This housing turns with a wafer arm's turret and holds its worm drive. Origin on the turret shaft, at the housing's underside; z toward the cover.

- Turret shaft: 15 mm, ending at z = 13.5, with a 2 mm key at -17.5 degrees. Grip: 4 N m, removable.
- Wheel and clutch: up to 31.2 mm across, from z = 15 up.
- Worm along y at x = 19.25, z = 21. Bearings 5 x 16 x 5 start 13 mm either side of y = 0; thrust 240 N. It comes out toward +y, under a cap.
- Gearmotor face at y = -59.5: 14 mm pilot, two M2 on a 28 mm circle.
- Coupling 13 x 23 from y = -45.7, with a set screw 3 mm from each end, reached from +x.
- Cover: three M3 on 39 mm, at z = 37.
- A spring's 1.3 mm leg enters the underside.
- A cable clip sits on the worm's cap; its M4 screw passes through the cap into the housing at x = 32, z = 29.
- A fixed 22 mm coupling passes 44.5 mm out, from 161 to 254 degrees.
- 100 a year.

Worm and wheel mesh well only if their axes hold 19.25 mm, so one block carries the worm and centres the cover that holds the wheel's bearing. It is milled from 6061-T6 bar, 37 mm thick.

Both worm bearings sit in a single 16.02 mm bore from the cap's side, which keeps them in line. It ends in a shoulder that takes thrust. From the other end a 14.1 mm bore centres the gearhead's pilot and houses the coupling. Two 5.5 mm side holes reach its screws. The column there is 19.5 mm wide, so this bore opens on its inner side.

The wheel runs in a 32 mm pocket, 23 mm deep, whose mouth also centres the cover.

Below the pocket the hub is slit to grip the shaft. A 1 mm cut frees an 11 mm high jaw from the floor, and an M5 screw closes it. At 5 N m it pulls about 5,000 N, and 5,000 x 0.15 x 15 mm holds over 10 N m against the 4 needed. The screw passes the shaft by 1.2 mm. A keyway restores the heading.

The model, in OpenSCAD:

```openscad
// Worm housing.

$fn = 96;
eps = 0.01;

PITCH = [[2, 0.4], [2.5, 0.45], [3, 0.5], [4, 0.7], [5, 0.8]];
CLEAR = [[2, 2.4], [2.5, 2.9], [3, 3.4], [4, 4.5], [5, 5.5]];
LEAD_IN = 0.3;
SLIP = 0.02;
SHIM = [13, 15.8, 0.5];
B6902 = [15, 28, 7];
B725 = [5, 16, 5];
SKEW = 17.5;
KEY_ROOM = 0.2;
TURRET_KEYS = 0;
HUB_KEY = [2, 10, 1.2];
PINCH_Y = -11.2;
PINCH_HEAD_X = -10;
PINCH_THREAD_X = [5, 17];
PINCH_SINK_D = 9;
HOUSING_PINCH_Z = 5.5;
HOUSING_SLIT = 3;
HOUSING_JAW_Z = [11, 12];
TURN_SPRING = [1.3, 32.5, 6.25, 1.45, 130];
SPRING_BEND = 1.5;
SPRING_LEG = 2;
SPRING_PLAY = 0.1;
TURN_SPRING_ANGLE = 150;
HOUSING_T = 37;
HOUSING_LEVEL = 55;
HOUSING_R = 23.5;
HOUSING_RIGHT = 36;
COLUMN_LEFT = 16.5;
COLUMN_RELIEF = 10;
FOOT_Y = [-59.5, -51];
FOOT_LEFT = 3;
FOOT_RELIEF = 2;
FOOT_CHAMFER = 2;
WORM_LEVEL = 76;
WORM_CENTRES = 19.25;
WORM_SPAN = 26;
WHEEL_POCKET = [32, 23];
COUPLING_L = 23;
COUPLING_SCREW = 3;
REACH_COUPLING_Y = -45.7;
ACCESS_D = 5.5;
WORM_CAP_LEFT = 10;
WORM_CAP_SCREWS = [[31.5, 14.5], [15.5, 32.3]];
REACH_CLIP_AT = [32, 29];
COVER_PCD = 39;
SPUR_HEAD_PILOT = [14, 2];
SPUR_HEAD_PCD = 28;

WORM_Z = WORM_LEVEL - HOUSING_LEVEL;
WORM_CAP_Y = WORM_SPAN / 2 + B725[2] + SHIM[2];

// Rotations that point the z axis out of a face.
UP = [0, 0, 0];
DOWN = [180, 0, 0];
RIGHT = [0, 90, 0];
LEFT = [0, -90, 0];
TOP = [-90, 0, 0];
BOTTOM = [90, 0, 0];

function polar(r, angle) = [r * cos(angle), r * sin(angle)];
function at_z(z, points) = [for (p = points) [p[0], p[1], z]];
function ring_of(count, r, first) = [for (k = [0 : count - 1]) polar(r, first + 360 * k / count)];
function turned(p, angle) = [
    p[0] * cos(angle) - p[1] * sin(angle),
    p[0] * sin(angle) + p[1] * cos(angle)
];

// Where the upright leg of a spring stands, if its coils begin at angle. end: 0 the lower, 1 the upper.
function spring_leg(spring, angle, end) =
    turned([spring[1] / 2, (1 - 2 * end) * SPRING_BEND * spring[0]], angle - 360 * spring[2] * end);

COVER_POINTS = ring_of(3, COVER_PCD / 2, 90);
SPUR_HEAD_POINTS = ring_of(2, SPUR_HEAD_PCD / 2, -45);

// Like holes in one face. way points out of it, at lists the mouths, mouth is the countersink's diameter.
// kind: drill, tap, flat (a counterbore) or seat (flat-bottomed and bored).
// Threads stand at their major diameter, and blind holes end in the drill's point.
module holes(kind, way, at, d, depth, through = false, mouth = 0) {
    r = d / 2;
    sink = (mouth > 0 ? mouth : kind == "seat" ? d + 2 * LEAD_IN : 0) / 2;
    tap = kind == "tap";
    pitch = lookup(d, PITCH);
    pilot = tap ? d - pitch : d;
    deep = tap ? depth + 3 * pitch : depth;
    end = through ? depth + eps : depth;
    side = concat(
        [[0, eps]],
        sink > 0 ? [[sink, eps], [sink, 0], [r, r - sink]] : [[r, eps]],
        [[r, -end]],
        through || kind == "flat" || kind == "seat"
            ? [[0, -end]]
            : concat(
                tap ? [[pilot / 2, -depth], [pilot / 2, -deep]] : [],
                [[0, -deep - pilot / 2 / tan(59)]]
            )
    );
    for (p = at)
        translate(p) rotate(way) rotate_extrude() polygon(side);
}

// For the screw that clamps a hub on the turret shaft. It enters at x = left.
module pinch_holes(left, z) {
    start = PINCH_THREAD_X[0];
    end = PINCH_THREAD_X[1];
    holes("flat", LEFT, [[left, PINCH_Y, z]], PINCH_SINK_D, PINCH_HEAD_X - left);
    holes("flat", LEFT, [[left, PINCH_Y, z]], lookup(5, CLEAR), start - left);
    // The thread runs on from the clearance hole, away from the head.
    holes("tap", LEFT, [[start, PINCH_Y, z]], 5, end - start);
}

module leg_hole(spring, way, at) {
    wire = spring[0];
    holes("drill", way, [at], wire + SPRING_PLAY, wire + SPRING_LEG + 0.5,
        mouth = round(22 * wire) / 10);
}

module housing_holes() {
    // worm shaft
    holes("drill", TOP, [[WORM_CENTRES, WORM_CAP_Y, WORM_Z]], 12, 2 * WORM_CAP_Y + 3);
    // worm bearings
    holes("seat", TOP, [[WORM_CENTRES, WORM_CAP_Y, WORM_Z]], B725[1] + SLIP, 2 * WORM_CAP_Y - SHIM[2]);
    // cap screws
    holes("tap", TOP, [for (p = WORM_CAP_SCREWS) [p[0], WORM_CAP_Y, p[1]]], 3, 6);
    // clip screw
    holes("tap", TOP, [[REACH_CLIP_AT[0], WORM_CAP_Y, REACH_CLIP_AT[1]]], 4, 9.5);
    // coupling: opens the column's inner side
    holes("drill", BOTTOM, [[WORM_CENTRES, FOOT_Y[0], WORM_Z]], SPUR_HEAD_PILOT[0] + 0.1,
        -FOOT_Y[0] - WORM_CAP_Y - 3.5, mouth = SPUR_HEAD_PILOT[0] + 0.7);
    // gearhead screws
    holes("tap", BOTTOM, [for (p = SPUR_HEAD_POINTS) [WORM_CENTRES + p[0], FOOT_Y[0], WORM_Z + p[1]]], 2, 5.5);
    // wheel pocket
    holes("seat", UP, [[0, 0, HOUSING_T]], WHEEL_POCKET[0], WHEEL_POCKET[1]);
    // cover screws
    holes("tap", UP, at_z(HOUSING_T, COVER_POINTS), 3, 5);
    // turret shaft
    holes("seat", UP, [[0, 0, HOUSING_T]], B6902[0], HOUSING_T, through = true);
    // coupling access
    holes("drill", RIGHT,
        [for (y = [COUPLING_SCREW, COUPLING_L - COUPLING_SCREW]) [HOUSING_RIGHT, REACH_COUPLING_Y + y, WORM_Z]],
        ACCESS_D, 11, through = true);
    // spring leg
    leg_hole(TURN_SPRING, DOWN, at_z(0, [spring_leg(TURN_SPRING, TURN_SPRING_ANGLE - SKEW, 1)])[0]);
    pinch_holes(-HOUSING_R, HOUSING_PINCH_Z);
}

// Chamfers the lower mouth of a bore on the z axis.
module lead_in(d) {
    translate([0, 0, -eps])
        cylinder(r1 = d / 2 + LEAD_IN + eps, r2 = d / 2 - eps, h = LEAD_IN + 2 * eps);
}

function key_top(d, key) = d / 2 - key[2] + key[0];

module keyway(d, key, length, angle) {
    rotate(angle)
        translate([0, -key[0] / 2, -eps])
            cube([key_top(d, key) + KEY_ROOM, key[0], length + 2 * eps]);
}

module slab(xs, ys, zs) {
    translate([xs[0], ys[0], zs[0]])
        cube([xs[1] - xs[0], ys[1] - ys[0], zs[1] - zs[0]]);
}

// Hub, column and motor foot.
module housing_outline() {
    circle(HOUSING_R);
    polygon([
        [0, HOUSING_R],
        [0, -HOUSING_R],
        [COLUMN_LEFT, -HOUSING_R],
        [COLUMN_LEFT, FOOT_Y[1]],
        [FOOT_LEFT + FOOT_CHAMFER, FOOT_Y[1]],
        [FOOT_LEFT, FOOT_Y[1] - FOOT_CHAMFER],
        [FOOT_LEFT, FOOT_Y[0]],
        [HOUSING_RIGHT, FOOT_Y[0]],
        [HOUSING_RIGHT, HOUSING_R]
    ]);
}

difference() {
    linear_extrude(HOUSING_T) housing_outline();
    slab([WORM_CAP_LEFT, HOUSING_RIGHT + eps], [WORM_CAP_Y, HOUSING_R + eps], [-eps, HOUSING_T + eps]);
    slab([0, HOUSING_RIGHT + eps], [FOOT_Y[1], -HOUSING_R], [-eps, COLUMN_RELIEF]);
    slab([0, HOUSING_RIGHT + eps], [FOOT_Y[0] - eps, FOOT_Y[1] + eps], [-eps, FOOT_RELIEF]);
    housing_holes();
    lead_in(B6902[0]);
    keyway(B6902[0], HUB_KEY, HOUSING_T, TURRET_KEYS - SKEW);
    slab([-HOUSING_R - eps, 0], [-HOUSING_R - eps, HOUSING_R + eps], HOUSING_JAW_Z);
    slab([-HOUSING_SLIT, 0], [-HOUSING_R - eps, 0], [-eps, HOUSING_JAW_Z[1]]);
}
```
